- Carries a 12 mm hinge pin outside a vehicle's end plate. A drop gate swings on the pin.
- Datum: the pin's axis. The end plate's flat face lies 53 behind it and reaches 50 above it.
- Two of these stand either side of the gate's 6 mm rib, with 1 mm play on each face.
- The shut gate is an upright 5 mm plate. Its outer face lies 45 behind the pin and its lower edge 10 below it. Its top swings outward and down through 90 degrees.
- Load at one hinge, shared by its pair: 1,000 N downward when someone steps beside it, or 1,740 N toward the end plate when he stands on the open gate's outer edge.
- Mud, rain, knocks from branches.
- 400 a year.

The lug has to reach 53 mm out to the pin yet leave the gate's lower edge free to swing. That edge passes 46 from the pin. I therefore start the root 18 below the pin, 8 under the shut gate, and keep the rest of the upper outline within 43.

Below that the root runs down to 65, which gives 47 mm of weld against the end plate. The arm slants, so I take its neck square across it: 27 wide and 6 thick, with its middle 30 behind the pin and 28 below it. Bending and compression together come to about 23 MPa under 500 N downward and about 38 MPa under 870 N toward the plate, so there is plenty left for knocks.

It is a flat S355 piece, laser cut and tumbled to take off the burrs. The eye is 32 across with a 12.6 bore, loose enough for the pin to pass through a welded pair. The bore stays free of paint.

CAD program (build123d, mm):

```python
"""Hinge lug."""

import math
from build123d import *

END_Y = 672  # outer face of the lower end plates
HINGE_Y = 725
HINGE_BORE = 12.6
HINGE_EYE = 16
HINGE_T = 6


def polar(r, angle):
    return r * math.cos(math.radians(angle)), r * math.sin(math.radians(angle))


def hinge_piece(points):
    """Origin on the pin, +X away from the hull, +Y up."""
    with BuildPart() as lug:
        with BuildSketch():
            Polygon(*points, align=None)
            Circle(HINGE_EYE)
            Circle(HINGE_BORE / 2, mode=Mode.SUBTRACT)
        extrude(amount=HINGE_T)
    return lug.part


root = END_Y - HINGE_Y

result = hinge_piece([(root, -65), polar(HINGE_EYE, -52), polar(HINGE_EYE, 125), (root + 14, -18), (root, -18)])
```
